Each mast of this stacker crane is a pair of columns, one behind the other. Yours is the rear one. Measure heights from the top of the mast's foot plate, which is 180 mm wide. The head plate's underside is at 5,845 mm.

The front column is 160 mm square, and its middle is 460 mm ahead of yours. Four battens join the two, each 100 mm wide and 250 mm high, at 375, 2,115, 3,855 and 5,595 mm. A lifting eye with a root 110 mm high joins the outer face at 5,755 mm. On one of the two masts, 50 mm square stays join the inner face at 805 and 3,135 mm.

When the crane brakes, its load pushes the mast's top along the aisle with 2 kN. The overhung platform also pulls up to 31 kN through your column. The mast must sway little, because cassettes are placed from it. All joints are welded. Twenty-four columns a year.

Strength hardly matters here: 31 kN on 4,700 mm² is 7 MPa. Sway decides. Two loose 160 × 160 × 8 tubes would bend about 18 mm at the top under 2 kN. Tied 460 mm apart, they reach I = 2 × (17.8 + 4,700 × 230² / 10⁶) = 533 × 10⁶ mm⁴, and the bending falls to about 1.2 mm. Between the battens the tubes still bend singly; with the battens' give, that adds about 0.5 mm, so the top sways about 1.7 mm.

So the column takes the front one's outside width. The battens then meet two equal flat faces, and the 180 mm foot leaves 10 mm on each side for the weld.

It is S355 hollow section, sawn square to 5,845 mm, with no other machining than one hole. Foot and head close the tube, so an 8 mm vent lets the air out during welding. The vent sits at mid-length in the wall that faces the front column, clear of the battens.

CAD program (build123d, mm):

```python
"""Rear column. The origin is at its mid-length, 2922.5 mm above the top of the foot plate; the front column stands toward -Y."""

from collections import namedtuple
from build123d import *

X, Y, Z = Vector(1, 0, 0), Vector(0, 1, 0), Vector(0, 0, 1)
CUT = Mode.SUBTRACT
Hollow = namedtuple("Hollow", "wide high wall")  # EN 10219 section, outer corner radius 2 x wall
VENT = 8  # lets the air out of a closed tube while it is welded
RAIL_HIGH = 55
SOLE_T = 20
RAIL_TOP = SOLE_T + RAIL_HIGH
CARRIAGE = Hollow(180, 180, 8)
WHEEL_D = 250
AXLE_Z = RAIL_TOP + WHEEL_D / 2
CARRIAGE_TOP = AXLE_Z + CARRIAGE.high / 2
COLUMN = Hollow(160, 160, 8)
PAD_T = 25
FOOT_T = 30
FOOT_Z = CARRIAGE_TOP + PAD_T
COLUMN_Z = FOOT_Z + FOOT_T
COLUMN_TOP = 6190


def at(x=0, y=0, z=0, up=Z, side=None):
    """A place whose own z points along up and whose own x along side."""
    return Location(Plane((x, y, z), x_dir=side or (Y if abs(up.X) > 0.5 else X), z_dir=up))


def rods(d, starts, way, length, mode=Mode.ADD):
    with Locations(*[at(*start, way) for start in starts]):
        Cylinder(d / 2, length, align=(Align.CENTER, Align.CENTER, Align.MIN), mode=mode)


def drill(d, starts, way, depth):
    rods(d, starts, way, depth, CUT)


def hollow(section, along):
    """A hollow section about an axis; high is upright on a lying tube and along y on a standing one."""
    plane = {"x": Plane.YZ, "y": Plane.XZ, "z": Plane.XY}[along]
    with BuildSketch(plane) as sketch:
        RectangleRounded(section.wide, section.high, 2 * section.wall)
        RectangleRounded(section.wide - 2 * section.wall, section.high - 2 * section.wall, section.wall, mode=CUT)
    return sketch.sketch


with BuildPart() as column:
    extrude(hollow(COLUMN, "z"), (COLUMN_TOP - COLUMN_Z) / 2, both=True)
    drill(VENT, [(0, -COLUMN.high / 2, 0)], Y, COLUMN.wall)

result = column.part
```
